- A sweeping robot of 380 kg, loaded, hangs from two eye bolts. This piece anchors one of them in the frame.
- Eye bolt: DIN 580 M16, shank 27 mm, collar 35 mm. A 4 mm roof plate lies between the collar and the frame.
- Frame member: square steel tube, 40 × 40 × 3 mm, corner radius 4. Its top is the datum, and must stay flush for the roof. It may be drilled to suit.
- Below the tube there is free room.
- Load: 1,864 N up and 1,864 N sideways, the latter 34.5 mm above the datum.
- The frame is welded and powder-coated; the bolt must still screw in by hand.
- Quantity: 300 a year.

A 3 mm wall cannot hold an M16 thread, and the sideways pull tries to tilt whatever does. So the boss runs through both walls of the tube. It is turned from S235 bar, which welds well to the frame: 24.8 mm across and 46 long, flush above and 6 mm proud below, where there is room for a fillet weld.

The tube's flat is 32 mm wide, so this diameter leaves 3.6 mm each side for the upper weld. The wall round the thread is 4.4 mm.

After the roof's 4 mm, 23 mm of the bolt's shank engage, 1.4 times its diameter. At the tube's upper wall the sideways pull bends the boss with 1,864 N × 36 mm = 67 N m. That gives 54 MPa, and the upward pull adds 7. The welds lie close to the thread, so it is tapped afterwards, right through from above, and masked from the powder.

CAD program (build123d, mm):

```python
"""Eye boss."""

import math
from functools import cache
from build123d import *

LIFT_EYE_THREAD = 16
TUBE = 40
EYE_BOSS_D = 25
ADD = Mode.ADD


def contour(points, closed=True):
    """Lines through corners (u, v); a corner (u, v, r) is rounded."""
    corners = []
    for k, (u, v, *r) in enumerate(points):
        here = Vector(u, v)
        if r and r[0]:
            a, b = ((Vector(*p[:2]) - here).normalized() for p in (points[k - 1], points[(k + 1) % len(points)]))
            half = math.radians(a.get_angle(b)) / 2
            run = r[0] / math.tan(half)
            corners.append((here + a * run, here + (a + b).normalized() * (r[0] / math.sin(half) - r[0]), here + b * run))
        else:
            corners.append((here,))
    edges = []
    for k, corner in enumerate(corners):
        if len(corner) == 3:
            edges.append(Edge.make_three_point_arc(*corner))
        following = corners[(k + 1) % len(corners)][0]
        if (closed or k + 1 < len(corners)) and (following - corner[-1]).length > 1e-6:
            edges.append(Edge.make_line(corner[-1], following))
    return edges


def spin(profile, mode=ADD, plane=Plane.XZ):
    """Revolve corners (diameter, z) about z; a corner (diameter, z, c) is chamfered."""
    corners, points = [Vector(p[0] / 2, p[1]) for p in profile], []
    for k, (here, p) in enumerate(zip(corners, profile)):
        cut = [here + (other - here).normalized() * p[2] for other in (corners[k - 1], corners[(k + 1) % len(corners)])] if len(p) > 2 else [here]
        points += [(q.X, q.Y) for q in cut]
    with BuildSketch(plane) as sketch:
        add(Face(Wire(contour(points))))
    revolve(sketch.sketch, Axis(plane.origin, plane.y_dir), mode=mode)


@cache
def make_eye_boss():
    """Takes a DIN 580 M16 eye bolt. Welded all round into both walls of the top rail: flush above, with a fillet of 3 below."""
    with BuildPart() as part:
        spin([(LIFT_EYE_THREAD, 0), (EYE_BOSS_D - 0.2, 0, 0.5), (EYE_BOSS_D - 0.2, -TUBE - 6, 0.5), (LIFT_EYE_THREAD, -TUBE - 6)])
    return part.part


result = make_eye_boss()
```
